- Ties a copper terminal bar, 40 mm wide, to the front of a paper-wrapped reactor coil. There is one band near each end of the coil.
- The wrapped coil is 174 mm high and 110 mm wide. Measured from its limb's axis, it reaches 83 mm to the front and 65 mm to the rear. It is flat over the bar, and turns through 51° at each side of it on a 12.5 mm radius.
- A lug bolt on the bar is tightened to 40 N m about a vertical axis, which tries to lift one edge of the bar off the coil.
- Neighbouring coils face each other 10 mm apart. Keep at least 8 mm of air.
- The coil's surface sheds heat, so cover no more of it than needed.
- No closed metal loop is allowed round the coil. Up to 180 °C.
- 3,600 a year.

A metal strap would be a shorted turn, so the band is resin-glass banding tape, wound under tension in two turns and cured with the coil's varnish. It follows the coil's outline by itself and needs no buckle.

The size follows from the lug bolt. Lifting one edge of the bar about the other takes 40/0.04 = 1,000 N. The tape turns through 51° beside the bar, so it must pull with about 1,000/sin 51° = 1,290 N. If one band carried all of that on 26 x 0.3 mm, the stress would be about 165 MPa, which is modest for glass tape.

At 0.3 mm thick, the bands leave 9.4 mm between coils. Two bands of 26 mm cover less than a third of the coil's height, and the rest stays free to shed heat.

The part in build123d (millimetres):

```python
"""Band. Resin-glass banding tape, wound under tension round each end of the wrap; it ties the finish bar down."""

from math import atan2, degrees, sqrt
from build123d import *

LIMB = 60  # width of a limb and height of a yoke
STACK = 75
TIE_T = 3
TIE_Y = STACK / 2 + TIE_T
BUILD = 17  # foil and turn paper
WEDGE_T = 3
FORMER_PLAY = 0.5  # beside the limb, which keeps the outer coils upright where they overhang the yokes
FORMER_WALL = 2
DUCT_W, DUCT_T = 10, 5
EYE_R, CHEEK_R = 19.5, 52  # the first turn behind and in front, where it bears on the former's corners
NOSE_R = 2  # the first turn over the start bar's edges
PACKING_R = 12  # the wrap over the strips beside the finish bar
WRAP_T = 0.5
BAND_W, BAND_T = 26, 0.3
BAR_W, BAR_T = 40, 5  # half-hard copper
BAR_EDGE = 1
FORMER_SIDE = LIMB / 2 + FORMER_PLAY + FORMER_WALL
FORMER_FRONT = TIE_Y + WEDGE_T + FORMER_WALL
FORMER_REAR = TIE_Y + FORMER_WALL
EYE_SIDE = FORMER_SIDE + DUCT_T
EYE_FRONT = FORMER_FRONT + DUCT_W + BAR_T
EYE_REAR = FORMER_REAR + DUCT_T
NOSE_FLAT = BAR_W / 2 - BAR_EDGE
CHEEK_X = NOSE_FLAT + CHEEK_R - EYE_SIDE  # from the cheek's centre across to the bar's edge
CHEEK_Y = EYE_FRONT - NOSE_R - sqrt((CHEEK_R - NOSE_R) ** 2 - CHEEK_X ** 2)
WRAP_FRONT = EYE_FRONT + BUILD + BAR_T


def coil_outline(out, nose, radius):
    """A turn `out` outside the eye: flat at `nose`, over the bar's edges at `radius`, then taut to the round cheeks."""
    cheek_r, ahead = CHEEK_R + out, nose - radius - CHEEK_Y
    taut = sqrt(round(CHEEK_X ** 2 + ahead ** 2 - (cheek_r - radius) ** 2, 6))
    turn = degrees(atan2(CHEEK_X, ahead) + atan2(taut, cheek_r - radius))
    with BuildSketch() as outline:
        with BuildLine():
            edge = JernArc((NOSE_FLAT, -nose), (1, 0), radius, turn)
            cheek = JernArc((EYE_SIDE + out, -CHEEK_Y), (0, -1), cheek_r, turn - 90)
            if taut:
                Line(edge @ 1, cheek @ 1)
            side = Line(cheek @ 0, (EYE_SIDE + out, EYE_REAR - EYE_R))
            corner = JernArc(side @ 1, (0, 1), EYE_R + out, 90)
            mirror(about=Plane.YZ)
            for end in (edge @ 0, corner @ 1):
                Line(end, (-end.X, end.Y))
        make_face()
    return outline.sketch


def wrap_outline(out):
    return coil_outline(BUILD + out, WRAP_FRONT + out, PACKING_R + out)


inside = wrap_outline(WRAP_T)
outside = wrap_outline(WRAP_T + BAND_T)
height = BAND_W

with BuildPart() as layer:
    with BuildSketch():
        add(outside)
        add(inside, mode=Mode.SUBTRACT)
    extrude(amount=height, dir=(0, 0, 1))

result = layer.part
```
